- Joins the shelf that carries a lifting post to the side rail of a simulator frame.
- Datum: the post's centreline on the rail's face, level with the underside of the rail, which is 80 mm high.
- The shelf is a steel channel 122 mm wide and 5 mm thick, its top at height 0. At the plate it has a side 87 mm high at one end and 18 mm at the other.
- On the tall side, M8 screws pass 40 mm from the centreline, 20 and 60 mm up. On the low side there is one, 40 mm out and 20 mm up.
- The post pushes up with 2 kN, 38 mm out from the rail. Its foot adds 0.56 kN sideways, up to 0.28 m below the datum.
- Both hands of shelf are used, two of each per rig. 1,200 plates a year.

The shelf is steel and has to be joined along three edges, so this is a plate to weld: 5 mm S355, the shelf's own thickness, cut by laser and coated after welding.

Its outline follows the shelf. It is 122 mm wide, 92 mm high at the tall side and falls to 30 mm at the low one, which leaves a little above each side of the channel. It also reaches 10 mm below the datum, 5 mm past the shelf's underside, so there is room for a fillet underneath.

The load tips the plate about the rail's rounded top edge, 77 mm up. The moment there is 2 kN x 38 mm + 0.56 kN x (280 + 77) mm = 276 N m. Even if the tall side's lower screw held it alone, 57 mm below that edge, that is 4.8 kN, light work for M8.

The plate is flat and its three 9 mm holes are plain, so turned over it fits the other hand of shelf.

CAD program (build123d, mm):

```python
"""Back plate, lying flat: x runs along the rail from the post's centreline, and y is the height over the datum."""

from build123d import *

CLEAR = {3: 3.4, 4: 4.5, 5: 5.5, 6: 6.6, 8: 9, 10: 11}
CELL = 40
FRAME_L = 1160
END_X = (FRAME_L - CELL) / 2  # the tall side's screws, from the frame's middle
POST_X = 520
BRACKET_T = 5
BRACKET_W = 122
BRACKET_BOLT_X = END_X - POST_X
BRACKET_BOLTS = [(-BRACKET_BOLT_X, CELL / 2), (BRACKET_BOLT_X, CELL / 2), (BRACKET_BOLT_X, 3 * CELL / 2)]  # x, and height over the shelf's top
BACK_PLATE = [(-BRACKET_W / 2, -10, 3), (BRACKET_W / 2, -10, 3), (BRACKET_W / 2, 92, 3), (24, 92, 8), (-BRACKET_W / 2, 30, 8)]


def outline(corners):
    """A polygon from (x, y, corner radius)."""
    with BuildSketch(mode=Mode.PRIVATE) as sketch:
        Polygon(*[c[:2] for c in corners], align=None)
        for x, y, radius in corners:
            if radius:
                fillet(sketch.vertices().sort_by_distance((x, y, 0))[0], radius)
    face = sketch.face()
    return face if face.normal_at().Z > 0 else -face


with BuildPart() as plate:
    extrude(outline(BACK_PLATE), BRACKET_T)
    with Locations(*BRACKET_BOLTS):
        Hole(CLEAR[8] / 2)

result = plate.part
```
